A self-driving cart of 530 kg hangs each front wheel drive on the 4 mm steel side wall of its chassis, and this part must back that wall from inside against up to 3.7 kN of wheel load acting 70 mm outside it. Measured from the wheel's axis, the drive has a 100 mm pilot and four M8 screws on a 124 mm circle at 45°; the chassis floor lies 73 mm below, the frame above it 149 mm up, and the end bulkhead 130 mm toward the cart's end. On that same side an M6 post screws in 70 mm along and 135 mm up, and a cable grommet, 27 mm across behind the wall, sits 100 mm along and 108 mm up; left and right walls mirror each other, and 50 parts are needed a year.

The wheel load makes 3.7 kN × 70 mm = 260 N m, which would bend a bare 4 mm wall. An 8 mm plate of S235, laser-cut and welded in, spreads it to stiff edges. At 260 × 217 mm it touches the bulkhead and the frame above, and stops 5 mm over the floor to clear the tub's bend.

The four M8 threads are cut in this plate, because the wall is too thin for them. Their rows lie 88 mm apart, so each screw of the upper or lower pair pulls 260/0.088/2 = 1.5 kN, which 8 mm of steel thread carries. The pilot gets a 100.6 mm hole.

Post threads and cable holes are cut on both sides of the axis. That makes the plate symmetrical, so one part serves left and right. The cable holes are 40 mm wide to leave room round the grommet, and 10 mm of plate remains outside them.

The model, in CadQuery:

```python
"""Wheel pad. Backs the wall between floor, bulkhead and top frame against a wheel's tilting moment, and takes the drive's screws and a post of the side panel."""

import cadquery as cq

DECK_T, DECK_TOP = 12, 300
TOP_FRAME_T = 12
TUB_LONG, TUB_FLOOR, TUB_T = 1110, 50, 4
TUB_TOP = DECK_TOP - DECK_T - TOP_FRAME_T
TUB_CABLE_HOLE = (525, 235, 25)
SKIRT_POSTS = ((272, 100), (495, 262))
WHEEL_R, WHEEL_Y = 127, 425
GEAR_MOTOR_PCD, GEAR_MOTOR_PILOT = 124, 100
WHEEL_PAD_T, WHEEL_PAD_WIDE = 8, TUB_LONG - 2 * WHEEL_Y

PAD_POSTS = [(side * (SKIRT_POSTS[1][0] - WHEEL_Y), SKIRT_POSTS[1][1] - WHEEL_R) for side in (-1, 1)]

y, z, d = TUB_CABLE_HOLE
low, high = TUB_FLOOR + 2 * TUB_T + 1 - WHEEL_R, TUB_TOP - WHEEL_R

result = (
    cq.Workplane("XY")
    .box(WHEEL_PAD_WIDE, high - low, WHEEL_PAD_T, centered=(True, False, False))
    .translate((0, low, -WHEEL_PAD_T))
    .edges("|Z")
    .fillet(8)
    .faces(">Z")
    .workplane(origin=(0, 0, 0))
    .hole(GEAR_MOTOR_PILOT + 0.6)
    .polarArray(GEAR_MOTOR_PCD / 2, 45, 360, 4)
    .hole(8)
    .pushPoints(PAD_POSTS)
    .hole(6)
    .pushPoints([(side * (WHEEL_Y - y), z - WHEEL_R) for side in (-1, 1)])
    .hole(d + 15)
)
```
